Position switches outside an air cylinder read a ring magnet, 31 x 22 x 3, that travels with the piston. This part carries the magnet and also takes the rear end stop. We make 4,000 cylinders a year, one in each.

Let z = 0 be the face that meets the stop, an elastic ring touching between diameters 22.6 and 27.8 with up to 3.1 kN. The piston's flat rear face is at z 5.5. It has an open 10.4 mm O-ring seat, 11 at the mouth, which this part must close. An 8 mm stud runs through the middle. An M8 nut, 13 across flats and 6.8 thick, clamps the stack and may stand out to z -3.3. A socket wrench must reach it.

The bore is 32 mm. The magnet is brittle and must not carry clamp or stop loads.

The loads must go round the magnet, so I give the part a flange and a central hub. It is turned from aluminium 6061-T6, which does not screen the magnet.

The hub is 21.8 mm across and reaches the piston, closing its O-ring seat. It leaves 3.2 mm of length for the 3 mm magnet, which therefore lies unclamped.

The flange is 31 mm across and 2.3 thick. The stop pushes on it about 1.7 mm outside the hub. Bending at the root is 6 x 3,100 x 1.7 / (π x 21.8 x 2.3²) = 87 MPa, against the alloy's yield of about 270. The hub's 1.9 mm wall around the nut bends too, so the end blow needs a test.

A counterbore, 18 mm wide and 3.5 deep, sinks the nut to the allowed height. It leaves 1.5 mm around the nut's corners for a thin-walled socket, and a 2 mm floor under the clamp.

The part in CadQuery (millimetres):

```python
"""Magnet carrier. The piston's rear half; the face that meets the rear buffer lies on z = 0."""

import cadquery as cq

MOUTH = 0.3  # chamfer at the mouths of bores and seats
PISTON_EDGE = 0.2
MAGNET_OD, MAGNET_ID, MAGNET_T = 31, 22, 3
CARRIER_FLANGE_T, CARRIER_PLAY = 2.3, 0.2  # the flange takes the rear buffer's blow, and the magnet lies unclamped beside it
CARRIER_L = CARRIER_FLANGE_T + MAGNET_T + CARRIER_PLAY
CARRIER_CBORE_D, CARRIER_CBORE_DEPTH = 18, 3.5  # for the piston nut and its socket wrench
STUD_D = 8

hub = MAGNET_ID - CARRIER_PLAY
carrier = (
    cq.Workplane("XY")
    .circle(MAGNET_OD / 2)
    .extrude(CARRIER_FLANGE_T)
    .faces("<Z")
    .edges()
    .chamfer(PISTON_EDGE)
    .faces(">Z")
    .workplane()
    .circle(hub / 2)
    .extrude(CARRIER_L - CARRIER_FLANGE_T)
    .faces(">Z")
    .edges()
    .chamfer(MOUTH)
    .faces(">Z")
    .workplane()
    .cskHole(STUD_D, STUD_D + 2 * MOUTH, 90)
    .faces("<Z")
    .workplane()
    .hole(CARRIER_CBORE_D, CARRIER_CBORE_DEPTH)
    .faces("<Z")
    .edges(cq.selectors.RadiusNthSelector(0))
    .chamfer(MOUTH)
)

result = carrier
```
